Three equal gears in a row link the front and rear crank shafts of a four-legged walking toy, so that the legs keep step. One of them also receives the motor's drive.

Datum: the floor of the gearbox cover.
- Each turns on a moulded ABS post, 4.2 mm at its foot and slightly tapered. The posts are 22 mm apart.
- The gearbox plate closes the space at 4.2 mm.
- Mates: the neighbouring idlers; crank gears of 20 teeth at 16 mm; a drive pinion of 10 teeth at 13.65 mm, shifted outward by 0.3. All are of module 0.5 and cover heights from 0.6 to 3.6 mm.
- About 29 rpm in both directions; tooth force up to 14 N if one shaft is held.
- Workers must not have to look which way up it goes.
- 300,000 a year.

Equal gears 22 mm apart with module 0.5 have 44 teeth, and the same count suits the other two distances.

Moulded acetal runs well on an ABS post, so no steel pin or bush is needed. The bore is 4.32 mm, 0.12 mm over the post. At 29 rpm wear is slow, and the post's large diameter keeps the pressure low.

The teeth are 3 mm wide. A force of 14 N gives about 14/(3 x 0.5 x 0.4) = 23 MPa at the root, well within acetal's strength.

Both faces are recessed by 0.8 mm, leaving a 1.4 mm web between the rim and a 6.6 mm hub. The hub stands 0.35 mm past the teeth on each side, so only it rubs on cover or plate, with 0.5 mm of end play in all. Since both sides are alike, the gear can be dropped on either way up. All the teeth lie in one mould half and keep their run-out small.

The model, in build123d:

```python
"""Idler. The floor of the gearbox cover lies at z = -11, and Z points from it toward the plate."""

import math
from build123d import *

DRAFT = 0.6
MODULE, SHIFT, BACKLASH = 0.5, 0.3, 0.1
WHEEL_TEETH = 44
HUB_D = 4.4
IDLER_POST_D = 4.2
IDLER_HUB_D = 6.6
TRAIN = (-10.4, -7.4)
Z = Vector(0, 0, 1)


def post(at, way, d, length, draft=DRAFT):
    """A round of diameter d at its start, which narrows by the draft along its way (or widens, if that is negative)."""
    plane, lean = Plane(at, z_dir=way), length * math.tan(math.radians(draft))
    return Solid.make_cone(d / 2, d / 2 - lean, length, plane) if draft else Solid.make_cylinder(d / 2, length, plane)


def turned(*points):
    """A solid of revolution about Z through (radius, height)."""
    return Solid.revolve(Face(Wire.make_polygon([(r, 0, z) for r, z in points])), 360, Axis.Z)


def teeth(count, start, end):
    """Involute teeth of 20 degrees, the first on +X; pinions are shifted outward."""
    shift, pitch, alpha = SHIFT * (count < 17), MODULE * count / 2, math.radians(20)
    base, tip, root = pitch * math.cos(alpha), pitch + MODULE * (1 + 0.4 * shift), pitch - MODULE * (1.25 - shift)
    half = (MODULE * (math.pi / 2 + 2 * shift * math.tan(alpha)) - BACKLASH / 2) / (2 * pitch) + math.tan(alpha) - alpha
    start_r = max(base, root)
    flank = [(r, half - math.tan(a := math.acos(min(base / r, 1))) + a) for r in (start_r, (start_r + tip) / 2, tip)]
    edges = []
    for k in range(count):
        def at(r, turn, k=k):
            turn += 2 * math.pi * k / count
            return Vector(r * math.cos(turn), r * math.sin(turn), start)

        up, down = [at(r, -a) for r, a in flank], [at(r, a) for r, a in flank[::-1]]
        floor = [down[-1], *([at(root, flank[0][1]), at(root, -flank[0][1], k + 1)] if root < base else []), at(start_r, -flank[0][1], k + 1)]
        edges += [Edge.make_three_point_arc(*up), Edge.make_line(up[-1], down[0]), Edge.make_three_point_arc(*down), *(Edge.make_line(a, b) for a, b in zip(floor, floor[1:]))]
    return Solid.extrude(Face(Wire(edges)), Z * (end - start))


def recess(count, start, end, hub=HUB_D):
    """The hollow between a wheel's hub and its rim, from its face at start to its web."""
    rim = MODULE * (count / 2 - 1.25) - 1.3
    return turned((hub / 2, start), (rim, start), (rim - 0.1, end), (hub / 2 + 0.05, end))


low, high = TRAIN
foot, top = low - 0.35, high + 0.35
with BuildPart() as gear:  # alike on both sides
    add(teeth(WHEEL_TEETH, low, high))
    add([recess(WHEEL_TEETH, low, low + 0.8, IDLER_HUB_D), recess(WHEEL_TEETH, high, high - 0.8, IDLER_HUB_D)], mode=Mode.SUBTRACT)
    add(post((0, 0, foot), Z, IDLER_HUB_D, top - foot, 0))
    add(post((0, 0, foot), Z, IDLER_POST_D + 0.12, top - foot, 0), mode=Mode.SUBTRACT)

result = gear.part
```
